- This lever lets a tension spring turn a switch's main shaft back to open. Two work side by side on one shaft.
- It is joined permanently to a steel tube of 40 mm outside diameter, which is already fitted with other levers.
- With the switch open, the spring's hook pulls at a point 42 mm behind the shaft's axis and 53 mm above it. The hook is 3.8 mm wire, bent to 11.4 mm inside.
- The spring's fixed end is 74 mm behind the axis and 268 mm above it.
- Closing turns the shaft 54°, which brings the hook point down and to the rear. The pull rises from an estimated 218 N to 448 N.
- The cubicle's wall stands 104 mm behind the axis.
- Indoors, dusty, long periods at rest under full pull.
- 4,000 a year.

A flat lever is enough, because the spring pulls in its plane. It is laser-cut from 5 mm S355, which welds well to the tube.

The foot is a 40 mm arc that touches the tube over about 30 mm and does not encircle it. The arm can therefore be set on from the side, past levers already in place.

The hook point lies 67.6 mm from the axis. When the switch is closed, the spring pulls almost square to the arm and gives 448 N × 0.0675 m = 30 N·m, so the turning effort is greatest where opening begins.

The arm tapers from about 27 mm at the tube to an eye of 8 mm radius, following the bending moment. At the foot the stress is 448 N × 53 mm / 612 mm³ = 39 MPa. The 7.5 mm hole gives the curved hook room to pass through the plate and to rock as the arm turns. The tip sweeps a radius of 75.6 mm, clear of the wall.

The part in build123d (millimetres):

```python
"""Spring arm."""

from math import acos, atan2, cos, degrees, dist, radians, sin
from build123d import *

O = (0, 0)
CUT = Mode.SUBTRACT
PLATE = 5
TUBE_D = 40
SPRING_EYE = (42, 53)


def polar(at, r, angle):
    return at[0] + r * cos(radians(angle)), at[1] + r * sin(radians(angle))


def bearing(a, b):
    return degrees(atan2(b[1] - a[1], b[0] - a[0]))


def arm(a, ra, b, rb):
    """Draws two eyes and the tangents between them."""
    lean = degrees(acos((ra - rb) / dist(a, b)))
    left, right = bearing(a, b) + lean, bearing(a, b) - lean
    with BuildSketch() as shape:
        with BuildLine():
            ThreePointArc(polar(a, ra, left), polar(a, -ra, bearing(a, b)), polar(a, ra, right))
            Line(polar(a, ra, right), polar(b, rb, right))
            ThreePointArc(polar(b, rb, right), polar(b, rb, bearing(a, b)), polar(b, rb, left))
            Line(polar(b, rb, left), polar(a, ra, left))
        make_face()
    add(shape.sketch)


def holes(d, *places):
    for place in places:
        with Locations(place):
            Circle(d / 2, mode=CUT)


with BuildPart() as lug:
    with BuildSketch():
        arm(O, 15, SPRING_EYE, 8)
        holes(TUBE_D, O)
        holes(7.5, SPRING_EYE)
    extrude(amount=PLATE)

result = lug.part
```
